On each side of an underwater vehicle's bow, a level panel ties the side wall to the middle cradle and carries a thruster; left and right are mirror images, and 2,000 are needed a year. Measured outward from the keel and ahead of mid-length, the wall's face is at 159.5 mm with M5 screws at 86 and 174, and the cradle's face at 63 mm with M4 screws at 135.5 and 146.5, all 6.35 mm above the underside. The thruster pushes 50 N, 50.5 mm below the panel, on four M3 screws in a 13.4 mm square at (98, 143); another, upright and 97 mm across, passes at (109, 0), a fairing on top is screwed from below at (80, 202.5), (138, 202.5), (73, 49) and (145, 49), and a cable joint hangs from a 4.2 mm tapping screw at (142, 76).

Screws enter both long edges, and that sets the thickness. An M5 brass insert needs a 6 mm seat; in 12.7 mm HDPE sheet 3.35 mm stays on either side of it, in 9.5 mm sheet only 1.75 mm. HDPE also carries its own weight in water, and the outline is routed without tooling. The edge seats are drilled in a jig, 2 mm deeper than the inserts.

The panel starts 28 mm ahead of mid-length and is hollowed by an arc of 51 mm radius about the upright thruster, which leaves 2.5 mm round its nozzle. The level thruster's four holes lie between the two fixed edges, close to the cradle's screws, so its 50 N × 50.5 mm = 2.5 N m has a short way into the frame.

All holes in the face go right through and the edge seats lie at mid-thickness. The same piece, turned over, therefore fits the other side. One more hole beside the arc takes a cable tie.

CAD program (FreeCAD, mm):

```python
"""Front panel."""

from math import cos, radians, sin, sqrt

import FreeCAD as App
import Part
from FreeCAD import Vector

CLEAR = {2: 2.4, 2.5: 2.9, 3: 3.4, 4: 4.5, 5: 5.5}
INSERT_LENGTH = {3: 4, 4: 8, 5: 10}
WIDTH, SIDE_T, PANEL_T = 338, 9.5, 12.7
INNER = WIDTH / 2 - SIDE_T
DECK_INNER, DECK_START, DECK_END, DECK_BOW, WELL_R = 63, 28, 211, 218, 51
DECK_SCREWS = (86, 174)
WELL_TIE = (154.5, 34)
SPLICE_SPOT = (142, 76)
PAD_X = 50.5
PAD_PITCH = 19
VECTOR = 45  # off the keel, for equal thrust ahead and sideways; all four level thrusters alike
FRONT_MOUNT = (98, 143)
UPRIGHT_X = INNER - PAD_X
FAIRING_POSTS = [(side * x, y) for side in (-1, 1) for x, y in ((29, 202.5), (36, 49))]
CRADLE_Y = 141
CRADLE_PITCH = 11


def polar(radius, angle):
    return radius * cos(radians(angle)), radius * sin(radians(angle))


def circle_of(radius, count, start=0):
    return [polar(radius, start + 360 * k / count) for k in range(count)]


def diamond(centre, turn=0):
    """The four M3 holes of a thruster's pad."""
    return [(centre[0] + x, centre[1] + y) for x, y in circle_of(PAD_PITCH / 2, 4, turn)]


def outline(points, thickness):
    """A plate bounded by lines and arcs, with its corners rounded."""
    ring = [*points, points[0]]
    spots = [Vector(p[0], p[1], 0) for p in ring]
    edges = []
    for k, (a, b) in enumerate(zip(ring, ring[1:])):
        if len(b) == 2:
            edges.append(Part.Arc(spots[k], spots[k + 1], spots[k + 2]).toShape())
        elif len(a) == 3:
            edges.append(Part.LineSegment(spots[k], spots[k + 1]).toShape())
    plate = Part.Face(Part.Wire(edges)).extrude(Vector(0, 0, thickness))
    for x, y, radius in (p for p in points if len(p) == 3 and p[2]):
        middle = Vector(x, y, thickness / 2)
        corner = [e for e in plate.Edges if e.CenterOfMass.distanceToPoint(middle) < 1e-3]
        plate = plate.makeFillet(radius, corner)
    return plate


def discs(spots, d, thickness):
    return [Part.makeCylinder(d / 2, thickness, Vector(x, y, 0)) for x, y in spots]


DECK_INSERTS = [*((INNER, y, 1, 5) for y in DECK_SCREWS), *((DECK_INNER, CRADLE_Y + k * CRADLE_PITCH / 2, -1, 4) for k in (-1, 1))]  # x, y, outward, thread


def insert_holes(inserts):
    """The seats of the brass inserts in a panel's edges."""
    holes = []
    for x, y, outward, thread in inserts:
        start = Vector(x, y, PANEL_T / 2)
        inward = Vector(-outward, 0, 0)
        radius, depth = (thread + 1) / 2, INSERT_LENGTH[thread] + 2
        hole = Part.makeCylinder(radius, depth, start, inward)
        tip = Part.makeCone(radius, 0, 0.3 * (thread + 1), start + inward * depth, inward)
        holes.append(hole.fuse(tip))
    return holes


def centre_panel(mount):
    well = sqrt(WELL_R**2 - DECK_START**2)
    edge = [(INNER, DECK_START, 1), (INNER, DECK_END, 1), (UPRIGHT_X, DECK_BOW), (DECK_INNER, DECK_END + 1, 16), (DECK_INNER, DECK_START, 1.5)]
    panel = outline([*edge, (UPRIGHT_X - well, DECK_START, 1.5), (UPRIGHT_X, WELL_R), (UPRIGHT_X + well, DECK_START, 3)], PANEL_T)
    panel = panel.cut(discs([WELL_TIE, *diamond(mount, VECTOR), *((UPRIGHT_X + x, y) for x, y in FAIRING_POSTS)], CLEAR[3], PANEL_T))
    return panel.cut(insert_holes(DECK_INSERTS))


panel = centre_panel(FRONT_MOUNT)
panel = panel.cut(discs([SPLICE_SPOT], 3.3, PANEL_T))

result = panel
Part.show(result)
```
